A glider banks by turning a low-hung battery pack. Without help the pack gives about 1.1 N·m, just what is needed to lift a wing out of the sea. This piece must add at least 0.15 N·m.

- It lies along the pack, 73.5 mm below the turning axis, between two end plates 223 mm apart.
- Each plate is 10 mm thick, with a 4.5 mm hole for an M4 × 20 screw.
- The nearest cells leave 7.1 mm of radius round the piece's own axis.
- Hull ribs slide past at 82 mm from the turning axis.
- Dry, with occasional 3 g jolts.
- One for each glider, so 12 a year.

Room is fixed, so density decides. Brass C360 bar at 8.5 g/cm³ is heavier than steel for the same space, and it taps cleanly.

I take 13 mm bar. Its 6.5 mm radius leaves 0.6 mm to the cells, and its lowest point is 80 mm from the turning axis, 2 mm inside the ribs. Over 223 mm it weighs 0.25 kg, which adds 0.25 × 9.81 × 0.0735 = 0.18 N·m. In aluminium the same bar would add under 0.06.

The lathe work is short: face to length, chamfer both ends, and tap M4 11.5 mm deep for the 10 mm of screw that passes each plate. Clamped this way, the weight also serves as a spacer between the plates.

The part in FreeCAD (millimetres):

```python
"""Roll weight, upright on its own axis with one end at the origin. In the pack it lies lengthwise, 73.5 below the turning axis."""

import FreeCAD as App
import Part
from FreeCAD import Vector

UP = Vector(0, 0, 1)
DOWN = Vector(0, 0, -1)
LEAD_IN = 0.5
COARSE = {3: 0.5, 4: 0.7, 5: 0.8, 6: 1}  # ISO 261 pitches
STRING_L = 223
PACK_ROD_TAP = 11.5
ROLL_WEIGHT_D = 13


def drill(shape, places, d, depth, start=0):
    holes = [Part.makeCylinder(d / 2, depth - start, point - way * start, -way) for point, way in places]
    return shape.cut(holes)


def tap(shape, places, d, depth):
    """A thread at its major diameter, and the run-on of its tap drill."""
    pitch = COARSE[d]
    shape = drill(shape, places, d, depth, -LEAD_IN)
    return drill(shape, places, round(d - pitch, 1), depth + 1.6 * pitch)


d = ROLL_WEIGHT_D

spacer = Part.makeCylinder(d / 2, STRING_L)
spacer = spacer.makeChamfer(LEAD_IN, [e for e in spacer.Edges if isinstance(e.Curve, Part.Circle)])
spacer = tap(spacer, [(Vector(0, 0, 0), DOWN), (Vector(0, 0, STRING_L), UP)], 4, PACK_ROD_TAP)

result = spacer
Part.show(result)
```
